The tail motor of a three-rotor craft tilts 35° each way on a hinge. This base carries hinge and servo on a wooden arm 12.8 mm wide. Datum: the arm's top under the rotor's axis, x aft, z up.

- Hinge axis: along the arm at z = 12.5.
- Moving platform: barrel 7.8 mm across, x = −10.3 to 16.1; end wall x = −24.3 to −18.1; underside 4.8 mm above the axis.
- Hinge pin: 4 mm sleeve on an M3 × 40 screw from behind, lock nut 5.5 across flats and 4 high.
- Servo: 13 mm wide, x = −54 to −31.3, z = 6 to 33. Its lower ear, x = −38.1 to −35.6, reaches z = 1.5. Its lead leaves below at x = −50. Two cable ties, at x = −49.5 and −41, go round servo, base and arm and hold it in place.
- A tie for the motor plugs goes round the arm at x = −3.

Thrust is 14 N; the servo stalls at 0.4 N m. Forty a year.

Lugs, servo cradle and arm seat all belong in one piece, and at forty a year that means printing in PA12 powder.

Two lugs stand just outside the barrel with 0.4 mm of play at each end. Their 4 mm bores are reamed in line after printing. Their tops have a 4.5 mm radius, so the platform clears them by 0.3 mm at every angle. The front lug is 7 mm thick, because the lock nut sits captive in a pocket 4 mm deep.

The servo stands between two cheeks, 13.1 mm apart and up to z = 16, with its lower ear in a pocket and a notch for its lead. The cheeks take its reaction torque.

Lips 2 mm deep straddle the arm with 0.2 mm of play and stop the base twisting. Cable ties at x = −21 and 14.5 hold it down; the rear one carries 14 × 21 / 35.5 = 8 N. Gaps in the sides let these ties and the plugs' tie lie against the wood.

The part in build123d (millimetres):

```python
"""Tilt base."""

from build123d import *

BOOM = 12.8
NOTCH_W = 3
MOUNT_T = 3
SERVO_W = 13
SERVO_UP = 6.8
SERVO_DOWN = 15.9
SERVO_AX = 6.5
SERVO_EAR_T = 2.5
SERVO_BOSS_H = 4
SERVO_LEAD, LEAD_NOTCH = 4, 5  # its lead leaves the short end, this far from the floor
HORN_H = 3.7
HORN_GAP = 0.5
TILT_Z = 12.5
TILT_GAP = 0.4
LEAD_IN = 0.4
SLOT_FLOOR = 1.2
TILT_BASE_FRONT = -55.5
TILT_BASE_W = 16.2
LUG_R = 4.5
FRONT_LUG, REAR_LUG = (-17.7, -10.7), (16.5, 20.5)
LIP_FRONT, LIP_H, BOOM_PLAY = -37, 2, 0.2  # two lips straddle the boom
CHEEK_TOP, SERVO_PLAY = 16, 0.1  # the ties draw two cheeks onto the servo's case
NUT_POCKET, NUT_POCKET_L = 5.7, 4  # across the flats, for an ISO 10511 M3
HINGE_D = 4
WALL_X = -23.1
HINGE_TIES = (-21, 14.5)
TAIL_BULLETS = -3
SERVO_X = WALL_X - (SERVO_UP + SERVO_BOSS_H + HORN_GAP + HORN_H)
SERVO_LEAD_X = SERVO_X - SERVO_DOWN + SERVO_LEAD
ON_FLOOR = (Align.CENTER, Align.CENTER, Align.MIN)


def both_sides(*points):
    return [(x, side * y) for x, y in points for side in (-1, 1)]


def across(x):
    """The plane across the boom at x: its own x is y, its own y is z."""
    return Plane.YZ.offset(x)


def bore_mouth(part, x, bore):
    """The edge of the hinge's bore at x."""
    rims = [edge for edge in part.edges().filter_by(GeomType.CIRCLE) if abs(edge.radius - bore / 2) < 0.01]
    return min(rims, key=lambda edge: (edge.arc_center - Vector(x, 0, TILT_Z)).length)


from_front = (Align.MIN, Align.CENTER, Align.MIN)
with BuildPart() as base:
    with Locations((TILT_BASE_FRONT, 0, 0)):
        Box(REAR_LUG[1] - TILT_BASE_FRONT, TILT_BASE_W, MOUNT_T, align=from_front)
        Box(SERVO_X + SERVO_UP - TILT_BASE_FRONT, TILT_BASE_W, CHEEK_TOP, align=from_front)
    with Locations((TILT_BASE_FRONT, 0, TILT_Z - SERVO_AX)):  # the servo's cradle, between the cheeks
        Box(SERVO_X + SERVO_UP - TILT_BASE_FRONT, SERVO_W + SERVO_PLAY, CHEEK_TOP, align=from_front, mode=Mode.SUBTRACT)
    with Locations((SERVO_X + SERVO_EAR_T / 2, 0, SLOT_FLOOR)):  # its lower ear stands in this pocket
        Box(SERVO_EAR_T + TILT_GAP, SERVO_W + SERVO_PLAY, TILT_Z, align=ON_FLOOR, mode=Mode.SUBTRACT)
    chamfer([edge for edge in base.edges().filter_by(Axis.X).group_by(Axis.Z)[-1] if abs(edge.center().Y) < TILT_BASE_W / 2 - 0.1], LEAD_IN)
    with BuildSketch():  # the notch for the servo's lead
        SlotCenterPoint((TILT_BASE_FRONT, 0), (SERVO_LEAD_X, 0), LEAD_NOTCH)
    extrude(amount=TILT_Z, mode=Mode.SUBTRACT)
    with BuildSketch(across(LIP_FRONT)):
        inner, outer = (BOOM + BOOM_PLAY) / 2, TILT_BASE_W / 2
        Polygon((inner, 0), (inner, LEAD_IN - LIP_H), (inner + LEAD_IN, -LIP_H), (outer, -LIP_H), (outer, 0), align=None)
        mirror(about=Plane.YZ)
    extrude(amount=REAR_LUG[1] - LIP_FRONT)
    with Locations(*both_sides(*[(x, TILT_BASE_W / 2) for x in (*HINGE_TIES, TAIL_BULLETS)])):  # the ties lie in these gaps, against the wood
        Box(NOTCH_W, TILT_BASE_W - BOOM, 2 * MOUNT_T, mode=Mode.SUBTRACT)
    for front, rear in (FRONT_LUG, REAR_LUG):
        with BuildSketch(across(front)):
            with Locations((0, TILT_Z)):
                Circle(LUG_R)
            Polygon((-BOOM / 2, MOUNT_T), (BOOM / 2, MOUNT_T), (LUG_R, TILT_Z), (-LUG_R, TILT_Z), align=None)
            with Locations((0, TILT_Z)):
                Circle(HINGE_D / 2, mode=Mode.SUBTRACT)
        extrude(amount=rear - front)
    with BuildSketch(across(FRONT_LUG[0])):  # the hinge screw's lock nut is captive in the front lug
        with Locations((0, TILT_Z)):
            RegularPolygon(NUT_POCKET / 2, 6, major_radius=False)
    extrude(amount=NUT_POCKET_L, mode=Mode.SUBTRACT)
    chamfer([bore_mouth(base, rear, HINGE_D) for _, rear in (FRONT_LUG, REAR_LUG)], LEAD_IN)

result = base.part
```
